Each pitch joint of this robot is a fork round a link. A servo drives one side; you design the pivot for the other. It must let the leads through, and a technician must be able to fit and remove it by hand from outside.

Take the outer seat on the fork arm as z = 0, with the link toward -z.

- Fork arm, plastic: a hole of 17.15, from the seat to the arm's inner face at z = -4.4. Three 1.6 holes in the seat, on a 22.4 mm circle.
- Link: face at z = -5.2, with a 15 x 24 x 5 ball bearing pressed in flush. Its inner ring is 17.9 across at the face.
- Leads: their connectors, 9.9 x 4.9 in section, are already on and must pass through the pivot.

The worst shove on the arm puts 290 N across the bearing. Three joints per robot, 9,000 pieces a year.

The connectors fix the inside. A section of 9.9 x 4.9 mm is 11.05 mm across its corners, so the bore is 12 mm. The bearing's 15 mm bore then leaves a wall of 1.5 mm. A moulded plastic sleeve would bear the load, but it wouldn't hold a sliding fit of 0.02 mm in the bearing, so the idler is turned from 6061-T6 aluminium.

The wall is ample: 290 N at 2.5 mm from the shoulder is 725 N mm on a section modulus of 194 mm³, or 3.7 MPa.

The journal is 14.98 mm, 0.02 mm under the bearing, so it slides in by hand and needs no puller. It is 5 mm long, like the bearing. A 17 mm pilot fills the fork's hole and ends at z = -5.2, where its shoulder meets the inner ring and nothing else.

Outside, a flange 27.5 mm across and 2 mm thick lies on the seat, with three 2.3 mm holes for tapping screws. Both ends of the bore are chamfered, so that they don't cut the leads. Journal, pilot and bore are cut in one chucking and run true to each other.

CAD program (CadQuery, mm):

```python
"""Idler. A hollow pivot: screwed to a fork arm, it carries the bearing's inner ring and lets the lead through."""

from math import cos, radians, sin
import cadquery as cq

RUN_GAP = 0.8  # between a link and each arm of the fork that carries it
LEAD_IN = 0.4
CLEAR_D = 2.3
PITCH_BEARING = dict(bore=15, outer=24, width=5, inner_land=17.9, outer_land=21.5)  # 6802
IDLER_BORE, IDLER_PILOT_D, IDLER_SEAT, IDLER_FLANGE_D, IDLER_FLANGE, IDLER_BOLT_R = 12, 17, 4.4, 27.5, 2, 11.2
IDLER_CLOCK, IDLER_SLIP = 30, 0.02  # angle of the fork arm's first screw hole (the idler is drawn at 0 and turned to suit); the journal slides into its bearing by hand


def polar(r, angle, centre=(0, 0)):
    return (centre[0] + r * cos(radians(angle)), centre[1] + r * sin(radians(angle)))


def ring(r, count, start=45):
    return [polar(r, start + 360 * k / count) for k in range(count)]


def idler_bolts(clock=IDLER_CLOCK):
    return ring(IDLER_BOLT_R, 3, clock)


def turning(profile):
    """Revolves a profile of (r, z) about z."""
    return cq.Workplane("XZ").polyline(profile).close().revolve(360, (0, 0, 0), (0, 1, 0))


EDGE = 0.3
IDLER_SHOULDER = IDLER_SEAT + RUN_GAP
IDLER_LENGTH, IDLER_JOURNAL_D = IDLER_SHOULDER + PITCH_BEARING["width"], PITCH_BEARING["bore"] - IDLER_SLIP

bore, journal, pilot, flange = IDLER_BORE / 2, IDLER_JOURNAL_D / 2, IDLER_PILOT_D / 2, IDLER_FLANGE_D / 2
idler = turning([(bore + LEAD_IN, IDLER_FLANGE), (flange, IDLER_FLANGE), (flange, 0), (pilot, 0), (pilot, EDGE - IDLER_SHOULDER),
                 (pilot - EDGE, -IDLER_SHOULDER),
                 (journal, -IDLER_SHOULDER), (journal, LEAD_IN - IDLER_LENGTH), (journal - LEAD_IN, -IDLER_LENGTH),
                 (bore + LEAD_IN, -IDLER_LENGTH),
                 (bore, LEAD_IN - IDLER_LENGTH), (bore, IDLER_FLANGE - LEAD_IN)])
idler = (
    idler.copyWorkplane(cq.Workplane("XY", origin=(0, 0, IDLER_FLANGE)))
    .pushPoints(idler_bolts(0))
    .hole(CLEAR_D)
)

result = idler
```
